Under each wing of a drone runs a carbon tube that carries two lift motors. We need the lower half of its streamlined casing. The tube takes the loads; this piece sees only air at up to 30 m/s, rain and handling.

Datum: the tube's axis, with x aft from the aircraft's nose.

- The tube is 25 mm across, from x 108 aft. The casing should run from about x 70 to 1,105.
- The upper half meets it in the plane of the axis, over a 12 mm wide glued strip inside.
- Motors stand at x 135 and 957; their leads reach y ±22 there. Along the middle, leads reach y ±17.
- Finned heat sinks, 80 × 26 mm, sit at x 177 and 915, bases 19.8 mm below the axis. They must meet the airstream and come out downward. Each is screwed up against a printed frame on the tube, 82 × 27 mm, which stands in the same opening and stays there.

Left and right are alike, so 400 a year. Tooling money is tight.

A shell 1,035 mm long is too costly to mould by injection at 400 a year, so it is vacuum-formed from 1.2 mm ABS. A hollow tool makes the outside the true face. Along the middle the sheet stretches from 40 mm to about 60 mm round the section. That leaves about 0.8 mm on average and less at the bottom: under the 0.9 mm drawn, but enough for a fairing. The sides have 1.5° of draft to release.

The casing is 60 mm wide at the motors, for their leads, and 40 mm along the middle. Behind the rear motor it tapers to about 28 mm, close round the tube.

Two windows of 82.4 × 27.4 mm are routed for the heat sinks. They leave 1.2 mm at the ends and 0.7 mm at the sides, so each sink drops out without opening the glued seam. The sinks' frames have 0.2 mm all round, so the windows must be routed true to them. Two 6 mm drains at x 520 and 570 let rain out.

CAD program (build123d, mm):

```python
"""Lower boom shell."""

import math
from bisect import bisect
from functools import cache
from itertools import accumulate
from build123d import *

SEAM = 0.09  # half the bond line between two skins
DRAFT = 1.5  # on the formed shells
BOOM_WALL = 0.9  # as drawn; formed from 1.5 sheet above and 1.2 below
BOOM_NOSE = 62
BOOM_END = 1105
BOOM = [
    (70, 30, -21, 23, 3.2, 2.2, 0),
    (135, 30, -21, 23, 3.2, 2.2, 0),
    (175, 27, -20, 25, 3, 2.2, 0),
    (235, 21, -18, 26, 2.4, 2.2, 0),
    (350, 20, -18, 27, 2.3, 2.2, 0),
    (395, 20, -18, 34, 2.6, 2.2, 0),
    (440, 20, -18, 44, 3.2, 2.2, 0),
    (640, 20, -18, 40, 3.2, 2.2, 0),
    (705, 20, -18, 28, 2.5, 2.2, 0),
    (860, 21, -18, 26, 2.4, 2.2, 0),
    (920, 27, -19, 24, 3, 2.2, 0),
    (957, 30, -20, 23, 3.2, 2.2, 0),
    (995, 26, -19, 21, 3, 2.2, 0),
    (1040, 15.5, -15.5, 15.5, 2.1, 2, 0),
    (BOOM_END + 5, 13.8, -13.8, 13.8, 2, 2, 0),
]
SADDLE_Z = 28.2  # the flat under the wing
SADDLE_RAMP = [(396, 46), (414, 35.5), (432, 31), (456, SADDLE_Z)]
SADDLE_WINDOW = (531, 198, 29)  # under the wing: its middle, length and width
ROTOR_X = (135, 957)
PAD_Z, PAD_R = 18, 37
ESC_X = 42
SINK = (80, 26, 1.2)
VENT_X, VENT_D = (520, 570), 6  # drains
PLATE_SCREWS = (60, 24)
LEAD_Y, LEAD_D = 18, 10  # passes two leads and the third one's plug
SEAT_BOSS_D = 7


def even(rows, count, sizes):
    """Rows at even steps, on curves that pass through the given ones and never overshoot them."""
    steps = [math.hypot(b[0] - a[0], max(abs(b[i] - a[i]) for i in sizes)) for a, b in zip(rows, rows[1:])]
    rates = [[(v - u) / h for u, v in zip(a, b)] for a, b, h in zip(rows, rows[1:], steps)]
    slopes = [rates[0], *([2 * p * q / (p + q) if p * q > 0 else 0 for p, q in zip(a, b)] for a, b in zip(rates, rates[1:])), rates[-1]]
    out = []
    for i in range(count):
        s, k = i * sum(steps) / (count - 1), 0
        while k < len(steps) - 1 and s > steps[k]:
            s, k = s - steps[k], k + 1
        t, h = s / steps[k], steps[k]
        out.append(tuple((1 + 2 * t) * (1 - t) ** 2 * a + t * (1 - t) ** 2 * h * p + t * t * (3 - 2 * t) * b + t * t * (t - 1) * h * q
                         for a, b, p, q in zip(rows[k], rows[k + 1], slopes[k], slopes[k + 1])))
    return out


def between(rows, at):
    """The row at a place between two of the given ones."""
    k = min(max(bisect([r[0] for r in rows], at), 1), len(rows) - 1)
    t = (at - rows[k - 1][0]) / (rows[k][0] - rows[k - 1][0])
    return tuple(a + t * (b - a) for a, b in zip(rows[k - 1], rows[k]))


def oval(x, half, z0, z1, above, below, mid, lean=0.0, crown=0.0):
    """A section across x, of two superellipses that meet at the widest line. lean is the slope of its sides, crown that of its top and bottom."""
    edges = []
    for high, power in ((z1 - mid, above), (z0 - mid, below)):
        turns = [k * math.pi / 400 for k in range(401)]
        unit = [(math.copysign(abs(math.cos(t)) ** (2 / power), math.cos(t)), round(math.sin(t), 9) ** (2 / power)) for t in turns]
        fine = [Vector(x, (half - lean * abs(high) * v) * u, mid + (high - math.copysign(crown * half * abs(u), high)) * v) for u, v in unit]
        run = [0, *accumulate((b - a).length for a, b in zip(fine, fine[1:]))]
        spots = [(bisect(run, s := run[-1] * k / 12) - 1, s) for k in range(1, 12)]
        points = [fine[0], *(fine[i] + (fine[i + 1] - fine[i]) * ((s - run[i]) / (run[i + 1] - run[i])) for i, s in spots), fine[-1]]
        ways = [Vector(0, -lean, way * math.copysign(1, high)) * (run[-1] / 12) for way in (1, -1)]
        edges.append(Edge.make_spline(points, ways, parameters=list(range(13)), scale=False))
    return Wire(edges)


def hull_rows(rows, nose, wall, count):
    """A hull's rows with a domed nose, set in by a wall."""
    dome = [(rows[0][0] + nose * (1 - math.sqrt(1 - f * f)), rows[0][1] * f, *(rows[0][6] + (z - rows[0][6]) * f for z in rows[0][2:4]), *rows[0][4:])
            for f in (0.15, 0.3, 0.45, 0.6, 0.75, 0.88)]
    laid = even(dome + rows[1:], count, (1, 2, 3))
    out = []
    for k, row in enumerate(laid):
        a, b = laid[max(k - 1, 0)], laid[min(k + 1, count - 1)]
        slope = [(b[i] - a[i]) / (b[0] - a[0]) * way for i, way in ((1, 1), (2, -1), (3, 1))]
        lean = min(slope[0], 3) * max(0, 1 - k / 4)
        aft = wall * lean / math.hypot(1, lean)
        step = [wall * math.hypot(1, min(s, 3)) - aft * min(s, 3) for s in slope]
        out.append((row[0] + aft, row[1] - step[0], row[2] + step[1], row[3] - step[2], *row[4:]))
    return out


SLOPE = math.tan(math.radians(DRAFT))


@cache
def boom_form(wall=0.0):
    """Lofted in three lengths, which meet where the boom is plain."""
    wires = [oval(*row, lean=SLOPE) for row in hull_rows(BOOM, BOOM_NOSE, wall, 72)]
    nose, *rest = (Solid.make_loft(wires[a:b + 1]) for a, b in ((0, 17), (17, 48), (48, 71)))
    return nose.fuse(*rest).solid()


def slab(x0, x1, y0, y1, z0, z1):
    return Solid.make_box(x1 - x0, y1 - y0, z1 - z0, Plane((x0, y0, z0)))


def grid(sizes):
    """The four corners of a centred rectangle."""
    return [(i * sizes[0] / 2, j * sizes[1] / 2) for i in (-1, 1) for j in (-1, 1)]


UPRIGHT = (Align.CENTER, Align.CENTER, Align.MIN)
FLIP = Rot(180, 0, 0)
SEATS = [Pos(x, 0, 0) * Rot(0, 0, turn) for x, turn in zip(ROTOR_X, (0, 180))]  # in the boom's frame, x toward the wing


def drilled(shape, holes):
    with BuildPart() as part:
        add(shape)
        add([Solid.make_cylinder(d / 2, 2 * depth, Plane(at).offset(-depth)) for at, d, depth in holes], mode=Mode.SUBTRACT)
    return part.part


@cache
def boom_outside(wall=0.0):
    """The boom with its two motor pads and the saddle under the wing."""
    with BuildPart() as form:
        add(boom_form(wall))
        with Locations(*[(x, 0, PAD_Z - wall) for x in ROTOR_X]):
            Cone(PAD_R + wall * 0.3, PAD_R + wall * 0.3 + 20, 14, align=UPRIGHT, mode=Mode.SUBTRACT)
        with BuildSketch(Plane.XZ):
            Polygon(*[(x, z - wall * 1.05) for x, z in SADDLE_RAMP[:-1]], (SADDLE_RAMP[-1][0], SADDLE_Z - wall), (760, SADDLE_Z - wall), (760, 60), (SADDLE_RAMP[0][0], 60), align=None)
        extrude(amount=40, both=True, mode=Mode.SUBTRACT)
    return form.part


def boom_holes(side):
    if side < 0:
        return [(Pos(x, 0, between(BOOM, x)[2]) * FLIP, VENT_D, 4) for x in VENT_X]
    return [
        *[(Pos(x + u, v, PAD_Z), SEAT_BOSS_D + 0.5, 3) for x in ROTOR_X for u, v in grid(PLATE_SCREWS)],
        *[(at * Pos(0, LEAD_Y, PAD_Z), LEAD_D, 4) for at in SEATS],
    ]


def boom_windows(side):
    """Above, under the wing: for the saddle's posts and the plugs. Below: for the two heat sinks."""
    with BuildSketch(Plane.XY.offset(SADDLE_Z - 3 if side > 0 else -10)) as windows:
        if side > 0:
            with Locations((SADDLE_WINDOW[0], 0)):
                RectangleRounded(*SADDLE_WINDOW[1:], 4)
        else:
            with Locations(*[at * Pos(ESC_X, 0, 0) for at in SEATS]):
                RectangleRounded(SINK[0] + 2.4, SINK[1] + 1.4, 2.5)
    return windows.sketch


side = -1

with BuildPart() as shell:
    add(boom_outside())
    add(slab(60, BOOM_END, -40, 40, *sorted((side * SEAM, side * 60))), mode=Mode.INTERSECT)
    add(boom_outside(BOOM_WALL), mode=Mode.SUBTRACT)
    extrude(boom_windows(side), side * 15, mode=Mode.SUBTRACT)

result = drilled(shell.part, boom_holes(side))
```
